Needed: the rear shell of a toy robot's left arm, 100,000 a year. With a front shell it encloses a moulded fist and hangs in the shoulder. Origin at the elbow, x along the forearm, z forward.

- The joint lies at z 0 along the forearm. Behind the elbow it climbs to z 11.6 over 12.4 mm, along a line 33 degrees from x toward +y, then runs level.
- The front shell has a spigot at (31, 0), 4.5 mm across and 1 mm proud, with a pilot for a 2.3 mm tapping screw, and a peg at (13, −6), 2 mm across and 2 mm long.
- Fist: neck 16.4 by 20 mm (y by z). Its flange is 19.4 by 22.4 mm, x 44.65 to 45.95. It must not turn or pull out.
- Shoulder wall: 1.85 mm thick, coned by 4 degrees so that it takes up 2.3 mm along the neck, hexagonal hole 14.6 mm over corners, axis through (−9.8, −7.7, 11.6), 2 mm outside the wall, 57 degrees from x toward +y.
- Children turn the whole arm by its forearm.

A child pulls on the fist, so its flange sits between two walls of the shell. The cuff's end wall is in front, and behind is an inner web with a 14 mm opening. The gap between them is about 1.5 mm for a 1.3 mm flange. The wrist opening follows the neck's oblong, which stops the fist from turning. The play is 0.15 mm at front and back. The sides are drafted 3 degrees, so there it grows from 0.2 mm near the corners to 0.6 mm at the joint.

The arm's turning force goes through half of a hexagonal neck, 14.4 mm over corners, with a flange behind the shoulder wall. The seam runs through the neck's middle, so each shell draws without a slide there.

The shell is moulded in ABS, 1.8 mm thick. The screw enters from this side, where it is out of sight from the front. Its head bears 3 mm from the joint in a 4.6 mm well. A recess takes the spigot and a 2.1 mm hole the peg. Low raised panels decorate the back of the forearm.

CAD program (build123d, mm):

```python
"""Left arm rear. Drawn as a right arm, with y reversed, and mirrored at the end; what is marked torch serves only the right arm, which holds a lamp in place of the fist."""

import functools
import math
from build123d import *

WALL = 1.8  # shells
DRAFT = 1.0
RIB_DRAFT = 0.75
SHUT_DRAFT = 3  # edges of openings along which the mould's halves shut
PLAY = 0.2  # between mouldings, and in their running fits
RIB_T = 1.1
PILOT_D, PILOT_DEPTH, CLEAR_D, WELL_D = 1.8, 5.6, 2.5, 4.6
BOSS_D, WELL_BOSS_D, SPIGOT, SCREW_SEAT = 4.6, 7.2, 1, 3  # the head bears SCREW_SEAT from the joint face
PEG_D, PEG_L = 2, 2  # locating pegs
WIRE_SLOT = 1.6
FLOOR_BACK = 2
FLOOR_T = 2.4
UPPER_R, UPPER_L, UPPER_SLOPE, UPPER_PLAN = 7.5, 17, 43, -38
TENON_PLAN = -57
SEAM_PLAN = -33
TENON_R, TENON_FLANGE_R, TENON_FLANGE_T, TENON_BORE_R = 7.2, 9, 1.5, 4.3  # hexagon neck
FOREARM = [(0, 0.2, 0), (6.9, 0.4, 0), (8.4, 4, 2), (12.6, 5.8, 2), (13.8, 9.3, 0), (15.2, 10, 1), (18.4, 26, 14), (15.4, 42, 0), (0, 42.6, 0)]  # radius, x, blend
CUFF = [(0, 41, 0), (15, 41, 0), (16.4, 42.4, 0.6), (15.8, 47.6, 1.2), (0, 48.7, 0)]
WRIST_X, CUFF_X = 42, 48
ARM_DISC_X, ARM_DISC_Y, ARM_SCREW_X, ARM_PEG_X = 25.6, 18.7, 31, 13
ARM_DISC = [(0, -0.8, 0), (3.2, -0.8, 0), (3.8, 0, 0), (4.9, 0, 0.5), (5.6, -2.7, 0), (0, -2.7, 0)]
ARM_ARROW = [(16.5, 0), (16.5, 2.4), (23, 3), (30, 2.4), (32.8, 4), (34.2, 1.8), (38, 0)]  # x, half height
ARM_PANELS = [(9, 12.6, 3, 0.9), (13.2, 26.4, 4.5, 0.3), (27.1, 36.5, 4.5, 0.3)]  # behind the forearm: x0, x1, half width, rise
ELBOW_RIB, ELBOW_RIB_RISE = (6.6, 11.6, -1.2, 1.2), 0.7  # on the seam: x0, x1, z0, z1
TORCH_LEAD_FORK = (ARM_SCREW_X, -6, 1.5)
FIST_HALF = (8.2, 10)
MUZZLE_NECK_R = 11
SIGHT_PLAN = [(11.5, 1.5, 0), (17, 4.6, 1), (33, 5.4, 1), (41.8, 4.6, 0)]  # x, half width, blend
SIGHT_Z = 14.3


def sin(degrees):
    return math.sin(math.radians(degrees))


def cos(degrees):
    return math.cos(math.radians(degrees))


def tan(degrees):
    return math.tan(math.radians(degrees))


def polar(centre, radius, degrees):
    return centre[0] + radius * cos(degrees), centre[1] + radius * sin(degrees)


BALL_AT = Vector(-cos(UPPER_SLOPE) * cos(UPPER_PLAN), -cos(UPPER_SLOPE) * sin(UPPER_PLAN), sin(UPPER_SLOPE)) * UPPER_L
TENON = Plane(BALL_AT, x_dir=(-sin(TENON_PLAN), cos(TENON_PLAN), 0), z_dir=(cos(TENON_PLAN), sin(TENON_PLAN), 0))  # in the arm
ALONG_X = Plane((0, 0, 0), x_dir=(0, 0.6, 0.8), z_dir=(1, 0, 0))


def on_x(h, a, b):
    return Vector(h, a, b)


def on_y(h, a, b):
    return Vector(a, h, b)


def on_z(h, a, b):
    return Vector(a, b, h)


def on_plane(plane):
    return lambda h, a, b: plane.from_local_coords((a, b, h))


def rect(a0, a1, b0, b1, blend=0):
    return [(a0, b0, blend), (a1, b0, blend), (a1, b1, blend), (a0, b1, blend)]


def both(half):
    """A half outline and its mirror image; a point on the middle of a straight edge is dropped."""
    whole = [*half, *((-a, *rest) for a, *rest in half[::-1] if a)]
    return [p for k, p in enumerate(whole) if p[0] or p[1] != whole[k - 1][1]]


def closed(line, level):
    """The area between an open line and a level."""
    return [*line, (line[-1][0], level), (line[0][0], level)]


def normals(points):
    pairs = list(zip(points, [*points[1:], points[0]]))
    turn = math.copysign(1, sum(p[0] * q[1] - q[0] * p[1] for p, q in pairs))
    return [Vector(p[1] - q[1], q[0] - p[0]).normalized() * turn for p, q in pairs], turn


def inset(points, gaps):
    """The outline moved inward by a gap, or by one for each side."""
    gaps = gaps if isinstance(gaps, list) else [gaps] * len(points)
    inward, turn = normals(points)
    out = []
    for k, (a, b, *blend) in enumerate(points):
        m, n, gap = inward[k - 1], inward[k], (gaps[k - 1] + gaps[k]) / 2
        cross = m.cross(n).Z
        move = (m + n) * (gap / (1 + m.dot(n)))
        if abs(cross) > 0.7:
            move = Vector(gaps[k - 1] * n.Y - gaps[k] * m.Y, gaps[k] * m.X - gaps[k - 1] * n.X) / cross
        out.append((a + move.X, b + move.Y, *(r and max(r - gap * cross * turn / (1 + m.dot(n)), 0.2) for r in blend)))
    return out


def outline(points, h, on):
    spots, blends = [on(h, *p[:2]) for p in points], [p[2] if len(p) > 2 else 0 for p in points]

    def toward(k, j):
        way = spots[j] - spots[k]
        return spots[k] + way.normalized() * blends[k] * min(1, 0.94 * way.length / max(blends[k] + blends[j], 0.01))

    edges = []
    for k in range(len(points)):
        ahead = (k + 1) % len(points)
        if blends[k]:
            edges.append(Edge.make_bezier(toward(k, k - 1), spots[k], toward(k, ahead)))
        edges.append(Edge.make_line(toward(k, ahead), toward(ahead, k)))
    return Wire(edges)


def pad(points, root, tip, on=on_z, draft=DRAFT):
    """An outline drawn from root to tip, narrowing by the draft (widening, if that is negative)."""
    if not draft:
        return Solid.extrude(Face(outline(points, root, on)), on(tip, 0, 0) - on(root, 0, 0))
    return Solid.make_loft([outline(points, root, on), outline(inset(points, abs(tip - root) * tan(draft)), tip, on)], True)


def post(d, at, root, tip, on=on_z, draft=0):
    """A round pad."""
    place, length = Plane(on(root, *at), z_dir=on(tip, 0, 0) - on(root, 0, 0)).rotated((0, 0, 0)), abs(tip - root)
    place = Plane(place.origin, x_dir=place.x_dir * 0.8 + place.y_dir * 0.6, z_dir=place.z_dir)
    return Solid.make_cone(d / 2, d / 2 - length * tan(draft), length, place) if draft else Solid.make_cylinder(d / 2, length, place)


def turned(profile, plane, wall=0.0):
    """A profile of (radius, height, blend) revolved about the plane's normal; with a wall, the room inside it."""
    if wall:
        profile = inset(profile, [wall if p[0] or q[0] else 0 for p, q in zip(profile, [*profile[1:], profile[0]])])
        profile = [(r if r > 0.5 else 0, *rest) for r, *rest in profile]
    face = Face(outline(profile, 0, lambda h, a, b: plane.from_local_coords((a, h, b))))
    return Solid.revolve(face, 360, Axis(plane.origin, plane.z_dir))


def wire_fork(a, b, tip, root, on):
    """A rib, slotted at its tip, into which leads are pressed; it lies along the outline's a."""
    half, way = WIRE_SLOT / 2, math.copysign(1, root - tip)
    rib = pad(rect(a - half - 1.5, a + half + 1.5, b - RIB_T / 2, b + RIB_T / 2), tip, root, on, -RIB_DRAFT)
    return rib - pad(rect(a - half - 0.05, a + half + 0.05, b - 2, b + 2), tip - way, tip + way * 2.8, on, RIB_DRAFT)


def well_boss(at, seat, way, on, reach=30):
    return post(WELL_BOSS_D, at, seat - way, seat + way * reach, on, -RIB_DRAFT)


def well(at, seat, way, on, reach=35):
    """The recess for the other half's spigot, the screw's hole and the well for its head."""
    return [post(BOSS_D + PLAY, at, seat - 2 * way, seat + way * SPIGOT, on), post(CLEAR_D, at, seat, seat + way * (SCREW_SEAT + 1), on),
            post(WELL_D, at, seat + way * SCREW_SEAT, seat + way * reach, on, -RIB_DRAFT)]


def screw_boss(at, seat, way, on, reach=30):
    return post(BOSS_D, at, seat - way * SPIGOT, seat + way * reach, on, -RIB_DRAFT)


def spigot(at, seat, way, on):
    return post(BOSS_D - 0.1, at, seat + way, seat - way * SPIGOT, on)


def pilot(at, mouth, way, on, depth=PILOT_DEPTH + SPIGOT, d=PILOT_D):
    place = Plane(on(mouth, *at), z_dir=on(way, 0, 0))
    return turned([(0, -1), (d / 2 + 0.3, -1), (d / 2 + 0.3, 0), (d / 2 + 0.04, 0.3), (d / 2 + 0.04 - depth * tan(RIB_DRAFT), depth), (0, depth)], place)


def peg(at, seat, way, on):
    return post(PEG_D, at, seat + way, seat - way * PEG_L, on, 2)


def peg_hole(at, seat, way, on):
    return post(PEG_D + 0.1, at, seat - 2 * way, seat + way * (PEG_L + 0.8), on)


def hexagon(radius):
    return [polar((0, 0), radius, 60 * k) for k in range(6)]


ARM_DISC_PLANE = Plane((ARM_DISC_X, -ARM_DISC_Y, 0), x_dir=(0.6, 0, 0.8), z_dir=(0, -1, 0))


def upper_arm(wall=0.0):
    """A round-ended tube from the elbow to the face of the shoulder."""
    r = UPPER_R - wall
    with BuildPart() as tube:
        with BuildSketch(Plane((0, 0, 0), x_dir=BALL_AT, z_dir=BALL_AT.cross(Vector(0, 0, 1)))):
            with Locations((UPPER_L / 2, 0)):
                SlotCenterToCenter(UPPER_L, 2 * r)
            Rectangle(99, 20, align=(Align.CENTER, Align.MIN), mode=Mode.INTERSECT)
        revolve(axis=Axis((0, 0, 0), BALL_AT))
        add(post(40, (0, 0), wall - FLOOR_BACK, -20, on_plane(TENON)), mode=Mode.SUBTRACT)
    return tube.part


def arm_side(way):
    """All that lies on one side of the arm's seam, which climbs from the forearm along the upper arm."""
    along = Vector(cos(SEAM_PLAN), sin(SEAM_PLAN), 0)
    seam = [(-80, BALL_AT.Z), (BALL_AT.dot(along), BALL_AT.Z), (0, 0), (100, 0)]
    return pad(closed(seam, way * 60), -90, 90, lambda h, a, b: along * a + Vector(-along.Y * h, along.X * h, b), 0)


def tenon_bore(grow=0.0):
    return post(2 * (TENON_BORE_R + grow), (0, 0), 0.5, -FLOOR_BACK - FLOOR_T - 4, on_plane(TENON))


def wrist_opening(torch, grow=0.0):
    if torch:
        return post(2 * (MUZZLE_NECK_R + 0.1 + grow), (0, 0), WRIST_X - 4, WRIST_X + 2, on_x)
    y, z = (half + 0.15 + grow for half in FIST_HALF)
    return pad(both([(0, -z, 0), (y - 0.1, -z, 3), (y - 0.1 + z * tan(SHUT_DRAFT), 0, 0), (y - 0.1, z, 3), (0, z, 0)]), CUFF_X - 3, CUFF_X + 2, on_x, 0)


def sight_plan():
    return [*((x, -half, blend) for x, half, blend in SIGHT_PLAN), *SIGHT_PLAN[::-1]]


@functools.cache
def arm_shapes(torch):
    back = -FLOOR_BACK - FLOOR_T - 0.25
    with BuildPart() as arm:
        add([turned(FOREARM, ALONG_X), upper_arm()])
        if not torch:
            add(turned(CUFF, ALONG_X))
        arrow = [*((x, -z) for x, z in ARM_ARROW[1:]), *ARM_ARROW[-2:0:-1]]
        add(pad(arrow, -12, -22, on_y, 0) & turned(FOREARM, ALONG_X, -0.8))
        add([pad(rect(x0, x1, -half, half), -8, -22) & turned(FOREARM, ALONG_X, -rise) for x0, x1, half, rise in ARM_PANELS])
        add(pad(rect(*ELBOW_RIB), -8, -22, on_y, 0) & turned(FOREARM, ALONG_X, -ELBOW_RIB_RISE))
        add(turned(ARM_DISC, ARM_DISC_PLANE))
        add(turned([(0, 1), (3.8, 1), *ARM_DISC[2::-1]], ARM_DISC_PLANE), mode=Mode.SUBTRACT)
        add([pad(hexagon(TENON_R), -FLOOR_BACK + 0.3, back - 0.3, on_plane(TENON), 0),  # held in the shoulder shells
             turned([(0, back + 0.1), (TENON_FLANGE_R, back - 0.05, 0.3), (TENON_FLANGE_R, back - TENON_FLANGE_T + 0.1, 0.3), (0, back - TENON_FLANGE_T - 0.2)], TENON.rotated((0, 0, 0)))])
        if torch:
            add([pad(inset(sight_plan(), -0.15), SIGHT_Z, 22, draft=-DRAFT), pad(rect(38, 44, -4.8, 4.8), SIGHT_Z, 22, draft=-DRAFT)], mode=Mode.SUBTRACT)
    with BuildPart() as room:
        add([turned(FOREARM, ALONG_X, WALL), upper_arm(WALL), post(8, (0, 0), 2, 8, on_x)])
        if torch:
            add(pad(inset(sight_plan(), -WALL), SIGHT_Z - WALL - 0.35, 22, draft=-DRAFT), mode=Mode.SUBTRACT)
        else:
            flange = CUFF_X - WALL - 1.7
            add(turned([(0, WRIST_X - 3), (12.6, WRIST_X - 3), (12.6, flange - 1.8), (7, flange - 1.4), (7, flange - 0.35), (13.6, flange + 0.1), (13.6, CUFF_X - WALL - 0.1), (0, CUFF_X - WALL + 0.8)], ALONG_X))
        add([tenon_bore(), wrist_opening(torch)])
    return arm.part, room.part


def arm_half(way, torch):
    arm, room = arm_shapes(torch)
    screw, pin = (ARM_SCREW_X, 0), (ARM_PEG_X, 6)
    bosses = [well_boss(screw, 0, way, on_z) if way < 0 else screw_boss(screw, 0, way, on_z), post(4.2, pin, -way, way * 25, on_z, -RIB_DRAFT)]
    with BuildPart() as shell:
        add(arm & arm_side(way))
        add(room.cut(*bosses), mode=Mode.SUBTRACT)
        if torch and way < 0:  # anchors the leads before the lamp's legs
            x, y, tip = TORCH_LEAD_FORK
            add(wire_fork(y, x, tip, -20, lambda h, a, b: Vector(b, a, h)) & turned(FOREARM, ALONG_X, WALL / 2))
        if way < 0:
            add([*well(screw, 0, way, on_z), peg_hole(pin, 0, way, on_z)], mode=Mode.SUBTRACT)
        else:
            add([spigot(screw, 0, way, on_z), peg(pin, 0, way, on_z)])
            add(pilot(screw, -SPIGOT, way, on_z), mode=Mode.SUBTRACT)
    return shell.part


part = arm_half(-1, False)
plane = Plane.XZ

with BuildPart() as other:
    add(part)
    mirror(about=plane, mode=Mode.REPLACE)

result = other.part
```
